- Closes one long side of a robot's electronics bay against spray and stones.
- Datum: the middle of the bay's side; x along the robot, z up.
- The opening lies between two rails 149.45 mm apart, and the frame ends at x = ±712. A soft seal on each long edge bridges up to 5 mm.
- Posts behind it take M4 screws at x = ±245 and ±699.3, z = ±50. After welding each may be 0.25 mm off.
- Four M16 cable glands: x = -540, 60, 475 and 515, z = 33.2.
- Two grommets for 28 mm holes: x = -285 and 205, z = 33.2.
- Mass: 1 kg at most.
- Quantity: 10 a year, no tooling.

A flat sheet does this job, laser cut with all its holes in one go. In 1.52 mm aluminium it weighs 1,424 x 141 x 1.52 mm³ x 2.68 g/cm³ = 0.82 kg. Steel of that thickness would weigh 2.4 kg and miss the limit. 5052 also stands up to road salt, and powder coat covers it.

The sheet is as long as the frame and 141 mm high. That leaves 4.2 mm to each rail, within the seals' reach, so the cover never jams between welded rails.

The eight screw holes are 5 mm for M4, which takes up the posts' 0.25 mm error. The gland holes are 16.3 mm. All leads leave at one height, 33.2 mm above the middle.

The part in CadQuery (millimetres):

```python
"""Right cover, drawn flat about the datum: y here is the brief's z (up), and the thickness runs into the bay from the outer face at z = 0."""

import cadquery as cq

AXLE_Z = 178  # middle of the lower rail, above the ground
DECK_Z = 410  # underside of the deck
COVER_T = 1.52
RAIL = 38.1
TUBE = 25.4
WIDE = {4: 5, 5: 6.5}  # holes over the frame's rivet nuts, whose seats are jig drilled after welding
FRAME_X = 712
UPPER_Z, END_X = DECK_Z - TUBE - RAIL / 2, FRAME_X - TUBE / 2
POST_X = (-END_X, -245, 245, END_X)
POST_Z = (UPPER_Z + AXLE_Z) / 2
COVER_SCREW_Z = 50
COVER_H = 141
GLANDS, GLAND_Z, CONTROL_LEADS = (-540, 60, 475, 515), 305, (-285, 205)
LEAD_HOLE = 28

cover = (
    cq.Workplane("XY")
    .box(2 * FRAME_X, COVER_H, COVER_T, centered=(True, True, False))
    .edges("|Z")
    .fillet(3)
    .faces(">Z")
    .workplane(origin=(0, 0, 0))
    .pushPoints([(x, s * COVER_SCREW_Z) for x in POST_X for s in (-1, 1)])
    .hole(WIDE[4])
    .pushPoints([(x, GLAND_Z - POST_Z) for x in GLANDS])
    .hole(16.3)
    .pushPoints([(x, GLAND_Z - POST_Z) for x in CONTROL_LEADS])
    .hole(LEAD_HOLE)
)

result = cover
```
